The rear end of a driverless stacker needs a low bumper that shields its floor scanner from pallets and trolleys. Measure from the scanner's vertical axis on the truck's centre line, and from the floor. The scanner's case is 90 mm wide and reaches 52 mm behind the axis; its light leaves from 158 mm upward and must stay clear. The truck's side plates end 147 mm ahead of the axis, with outer faces 398 mm from the centre line. Near them, two M6 threads face outward at 388.6 mm from the centre line, 137 mm ahead and 64 mm high. A deck plate, cut to suit, will support the bumper from inside. The truck crosses steps of 10 mm. Quantity: 150 a year.

Depth is needed only in the middle, where the scanner stands, so the plan is an arc of radius 540. Its rear face lies 73 behind the scanner's axis, which leaves 13 between case and steel. Corners with an inner radius of 64 turn the band forward, and its ends stop 2 short of the side plates, at 397 from the centre line and so nearly flush with them.

I use one piece of 7.94 mild steel, laser-cut flat and bent. It takes knocks without a frame, and a dent can be dressed or painted over.

The band is 130 high, from 25 to 155 above the floor. The lower edge clears the steps, and the upper edge stays 3 below the scanner's light. A 6.6 hole in each end takes the M6 screw. An upright slot, 24 by 42, lies in the middle of the rear. Left square from the laser, the edges could cut an ankle or a fitter's hand, so I have all of them dressed by 0.5, with flap disc and brush, before the band is bent and painted. The program draws them square.

The part in build123d (millimetres):

```python
"""Skirt. x runs across from the truck's centre line and y ahead, with the scanner's axis at y = -818; z runs up from the band's lower edge, 25 above the floor."""

import math
from build123d import *

T8 = 7.94
CLEARANCE = {3: 3.4, 4: 4.5, 5: 5.5, 6: 6.6, 8: 9, 10: 11, 12: 13.5, 16: 17.5}
SIDES = (1, -1)
UP = (0, 0, 1)
UNDER = (Align.CENTER, Align.CENTER, Align.MAX)
CUT = Mode.SUBTRACT
SIDE_REAR = -671
SKIRT_R, SKIRT_Y, SKIRT_ANGLE, SKIRT_HALF, SKIRT_Z0, SKIRT_Z1 = 540, -351, 41, 397, 25, 155
SKIRT_END_SCREW = (-681, 64)


def seat(x, y, z, way=UP):
    """A place whose z axis points the given way."""
    return Location(Plane((x, y, z), z_dir=way))


def on_side(at, x):
    """The places on the right and on the left side, facing outward."""
    return [seat(s * x, *at, (s, 0, 0)) for s in SIDES]


def outline(points):
    """The face inside the corners (x, y) or (x, y, radius)."""
    spans = []
    for a, b, c in zip(points[-1:] + points, points, points[1:] + points[:1]):
        p, r = Vector(b[:2]), b[2] if len(b) > 2 else 0
        u, v = (Vector(a[:2]) - p).normalized(), (Vector(c[:2]) - p).normalized()
        half = math.radians(u.get_angle(v)) / 2
        spans.append((p + u * r / math.tan(half), p + (u + v).normalized() * r * (1 / math.sin(half) - 1), p + v * r / math.tan(half)) if r else (p,))
    edges = []
    for span, following in zip(spans, spans[1:] + spans[:1]):
        if len(span) == 3:
            edges.append(Edge.make_three_point_arc(*span))
        if (following[0] - span[-1]).length > 1e-6:
            edges.append(Edge.make_line(span[-1], following[0]))
    face = Face(Wire(edges))
    return face if face.normal_at().Z > 0 else -face


def folded(points, t):
    """The section of a sheet whose middle runs through the points; a corner's third number is its inner radius."""
    ways = [(Vector(b[:2]) - Vector(a[:2])).normalized() for a, b in zip(points, points[1:])]
    left, right = [], []
    for p, u, v in zip(points, ways[:1] + ways, ways + ways[-1:]):
        across = Vector(-(u + v).Y, (u + v).X) * (t / 2 / (1 + u.dot(v)))
        for side, s in ((left, 1), (right, -1)):
            radius = (p[2] + t * (s * u.cross(v).Z < 0),) if len(p) > 2 else ()
            side.append((p[0] + s * across.X, p[1] + s * across.Y, *radius))
    return outline(left + right[::-1])


def bowed(radius, centre_y, angle, half, corner, end_y, t):
    """The plan of a rolled band: an arc round the rear, two corners and two ends that run ahead."""
    apex = centre_y - (radius - t / 2) / math.cos(math.radians(angle))
    x = half - t / 2
    y = apex + x * math.tan(math.radians(angle))
    return folded([(-x, end_y), (-x, y, corner), (0, apex, radius - t), (x, y, corner), (x, end_y)], t)


def bore(places, d, depth):
    with Locations(*places):
        Cylinder(d / 2, depth, align=UNDER, mode=CUT)


with BuildPart() as p:
    with BuildSketch():
        add(bowed(SKIRT_R, SKIRT_Y, SKIRT_ANGLE, SKIRT_HALF, 64, SIDE_REAR - 2, T8))
    extrude(amount=SKIRT_Z1 - SKIRT_Z0)  # all cut edges are dressed by 0.5 before bending and painting; they are drawn square
    with BuildSketch(Plane.XZ.offset(860)):
        with Locations((0, 118 - SKIRT_Z0)):
            SlotOverall(42, 24, rotation=90)
    extrude(amount=60, mode=CUT)
    bore([Pos(0, 0, -SKIRT_Z0) * place for place in on_side(SKIRT_END_SCREW, SKIRT_HALF)], CLEARANCE[6], T8)

result = p.part
```
